This arm turns a spectrophotometer's grating when a flat strip pushes a ball at its end. Origin: turning axis, at the arm's underside; the ball lies toward -y.

- Spindle: 7.98 mm, rising 7.5 mm above the collar the arm rests on, with a flat toward +x.
- Ball: 8 mm, centre at y -80, height 4. Its M3 stud spans y -73 to -62, is threaded from y -72, has a 2.4 mm lock nut, and must screw in or out to trim the length.
- Strip: touches the ball's +x side with up to 8 N, and spans y -52 to -86 at the arm's height. The arm swings from -1 degree (ball toward -x) to 45.
- Grating mount: three jack screws press down at (-14.5, ±10) and (-30.5, 0); an M3 screw pulls at (-20.5, 0).
- Spring: up to 9 N, on a 3 mm post at (-5, -52).
- Fixed housing: 2 mm below.
- Stray light matters.
- 1,200 a year.

The arm has to join spindle, ball, spring and grating mount in one rigid piece. It is milled from 6061 aluminium, 8 mm thick, and black anodised against stray light.

Threads in its edges decide the thickness: the M3 hole for the ball's stud leaves 2.5 mm of metal above and below. That hole is threaded 9 mm deep and the stud uses 6 mm, so 3 mm remain in the hole. The lock nut stops the stud sooner: it reaches y -70.4 and the stud's thread ends at y -72, so 1.6 mm remain for screwing it in.

Toward the strip, the long edge runs only 3 mm from the line between axis and ball. The ball's radius is 4 mm, so at -1 degree about 0.5 mm still separates arm and strip.

Behind the axis the plate widens to 30 mm and reaches x -35, to lie under all three jack screws. On the other side it extends to x 9.5, which gives the spindle's set screw 5.5 mm of thread. The spring post's hole is reamed to 2.97 mm for a press fit.

The model, in build123d:

```python
"""Sine arm."""

from build123d import *

GRATING_CLAMP = [(-16, 0)]
JACK_GAP = 1
LEDGE = 1.5
OPTIC_T = 6
ARM_T = 8
ARM_END = 68
ARM_POST = (-5, -52)
COARSE = {2: 0.4, 3: 0.5, 4: 0.7, 5: 0.8, 6: 1}
X, Y, Z = Vector(1, 0, 0), Vector(0, 1, 0), Vector(0, 0, 1)
CUT = Mode.SUBTRACT
UP, DOWN = (Align.CENTER, Align.CENTER, Align.MIN), (Align.CENTER, Align.CENTER, Align.MAX)
FLIP = Rot(180, 0, 0)


def facing(way, x=0, y=0, z=0):
    """A place whose z points the given level way, and whose y points up."""
    return Plane((x, y, z), Z.cross(way), way).location


def spots(points, z=0, on=(Location(),), flip=False):
    """Places at points, at height z, in each of the frames."""
    return [frame * Pos(*tuple(p)[:2], z) * (FLIP if flip else Pos()) for frame in on for p in points]


def disc(d, z0, z1, points=((0, 0),), mode=Mode.ADD):
    with Locations(*spots(points, z0)):
        Cylinder(d / 2, z1 - z0, align=UP, mode=mode)


def drill(d, depth, *places):
    with Locations(*places):
        Cylinder(d / 2, depth, align=DOWN, mode=CUT)


def tap(d, depth, *places):
    """A blind metric thread over its deeper core hole."""
    drill(d, depth, *places)
    drill(d - COARSE[d], depth + 3 * COARSE[d], *places)


GRATING_FOOT = Pos(LEDGE - OPTIC_T, 0, ARM_T + JACK_GAP)

with BuildPart() as arm:
    with BuildSketch() as outline:
        Polygon((-35, 15), (-35, -15), (-9, -ARM_END), (3, -ARM_END), (3, -22), (9.5, -12), (9.5, 15), align=None)
        fillet(outline.vertices().filter_by_position(Axis.Y, -30, 20), 7)
    extrude(amount=ARM_T)
    disc(8, 0, ARM_T, mode=CUT)
    disc(2.97, 0, ARM_T, [ARM_POST], CUT)
    drill(3, ARM_T, *spots(GRATING_CLAMP, -JACK_GAP, [GRATING_FOOT]), facing(X, 9.5, 0, ARM_T / 2))
    tap(3, 9, facing(-Y, 0, -ARM_END, ARM_T / 2))

result = arm.part
```
